Under a small camera drone sits a video transmitter that gives off 8 W. This part carries it, cools it, and ties the drone's two lower guards together.

Datum: centre of the transmitter's base, z up, mm.
- Transmitter: 32 (x) × 30 (y), M2 threads at (±12.75, ±12.75), base at z = 0.
- Four posts with M2.5 threads at (±24.5, ±11.6); their lower ends are at z = +1.
- The guards' spars, which run along x and are 6.4 wide in y: undersides at z = 0, with M3 threads above them at (±48, 0).
- Ground at z = −9; stay at least 2 mm off it.

The transmitter weighs 19 g and pulls with about 1 N at 4.5 g. Air moves past at up to 40 °C in flight. We need 300 a year.

Heat decides the material: the plate has to spread 8 W, so it is aluminium 6061-T6, milled from one block and anodised black.

The base is 2 mm thick and 54 × 31 mm, with a tongue to each guard's M3 thread that widens from 6.4 to 8.8 mm. Nine fins, 1 mm thick and 4.5 mm high, stand underneath and end 2.5 mm off the ground. They add 9 × 2 × 4.5 × 31 = 2,500 mm² to the 1,700 mm² of the underside. At about 50 W/m²K in moving air, that gives 8 / (50 × 0.0042) = 38 K of rise, still to be tested.

The pitch of 5.1 mm puts the transmitter's screws midway between fins. The 4.1 mm gaps pass their 3.8 mm heads, and an end mill. The posts end 1 mm above the transmitter's base, so the plate has raised seats of 1 mm from x = 22 outward.

CAD program (CadQuery, mm):

```python
"""Belly plate. Ties the two guards together, and is the heat sink of the video unit: its fins stand in the open air under the craft.
Here z = 0 is the underside of the 2 mm base, so the brief's datum, the base of the video unit, lies at z = 2."""

import math
import cadquery as cq

FOOT_H = 9
GUARD_T = 3
BELLY_T = 2
BAY_H = 28
Z_POST = FOOT_H + GUARD_T
Z_UNDER = Z_POST + BAY_H
M2_CLEAR, M25_CLEAR, M3_CLEAR = 2.2, 2.7, 3.2
QUADRANTS = [(1, -1), (-1, -1), (-1, 1), (1, 1)]  # front left, front right, rear right, rear left
SPAR_SCREW_X = 48
STRAP_SCREW = (24.5, 11.6)
GUARD_SPAR_HALF = 3.2
GUARD_BOSS_R = 4.4
BELLY_CORNER = (27, 15.5, 1.5)
BELLY_FINS = (9, 5.1, 1, 4.5)  # count, pitch, thickness, height
BELLY_SEAT_X = 22  # where the seats of its standoffs begin
BELLY_POST_L = 30
BELLY_SEAT_H = Z_UNDER - BELLY_POST_L - FOOT_H
VIDEO_PITCH = 25.5  # the usual M2 square of video units


def polar(radius, angle, centre=(0, 0)):
    return centre[0] + radius * math.cos(math.radians(angle)), centre[1] + radius * math.sin(math.radians(angle))


def both_sides(x, y):
    return [(x, y), (-x, y)]


def four_ways(x, y):
    return [(sx * x, sy * y) for sx, sy in QUADRANTS]


def with_mirror(half):
    """The +x half of an outline, front to rear, closed by its mirror image."""
    return [*half, *((-x, *rest) for x, *rest in reversed(half))]


def belt(wheels):
    """The outline inside a belt laid anticlockwise round wheels (x, y, r); a negative r is a hollow, 0 a sharp corner."""
    runs = []
    for (x0, y0, r0), (x1, y1, r1) in zip(wheels, [*wheels[1:], wheels[0]]):
        heading = math.degrees(math.atan2(y1 - y0, x1 - x0) - math.asin((r1 - r0) / math.hypot(x1 - x0, y1 - y0)))
        runs.append((polar(r0, heading - 90, (x0, y0)), polar(r1, heading - 90, (x1, y1))))
    outline = cq.Workplane("XY").moveTo(*runs[0][0])
    for (_, end), (onward, _) in zip(runs, [*runs[1:], runs[0]]):
        outline = outline.lineTo(*end)
        if math.dist(end, onward) > 1e-6:
            outline = outline.tangentArcPoint(onward, relative=False)
    return outline.close()


def belly_holes():
    return {M2_CLEAR: four_ways(VIDEO_PITCH / 2, VIDEO_PITCH / 2), M25_CLEAR: four_ways(*STRAP_SCREW), M3_CLEAR: both_sides(SPAR_SCREW_X, 0)}


def belly_plan():
    x, y, r = BELLY_CORNER
    hollow = 4
    return belt(with_mirror([(x - r, r - y, r), (x + hollow, -GUARD_SPAR_HALF - hollow, -hollow), (SPAR_SCREW_X, 0, GUARD_BOSS_R),
                             (x + hollow, GUARD_SPAR_HALF + hollow, -hollow), (x - r, y - r, r)]))


count, pitch, thickness, height = BELLY_FINS
x, y, _ = BELLY_CORNER

seats = (
    cq.Workplane("XY")
    .workplane(offset=BELLY_T)
    .pushPoints(both_sides((BELLY_SEAT_X + x) / 2, 0))
    .rect(x - BELLY_SEAT_X, 2 * y)
    .extrude(BELLY_SEAT_H)
    .intersect(belly_plan().extrude(BELLY_T + BELLY_SEAT_H))
)
fins = cq.Workplane("XY").rarray(pitch, 1, count, 1).rect(thickness, 2 * y).extrude(-height)

belly = belly_plan().extrude(BELLY_T).union(seats).union(fins)
for diameter, places in belly_holes().items():
    belly = belly.cut(cq.Workplane("XY").pushPoints(places).circle(diameter / 2).extrude(BELLY_T + BELLY_SEAT_H))

result = belly
```
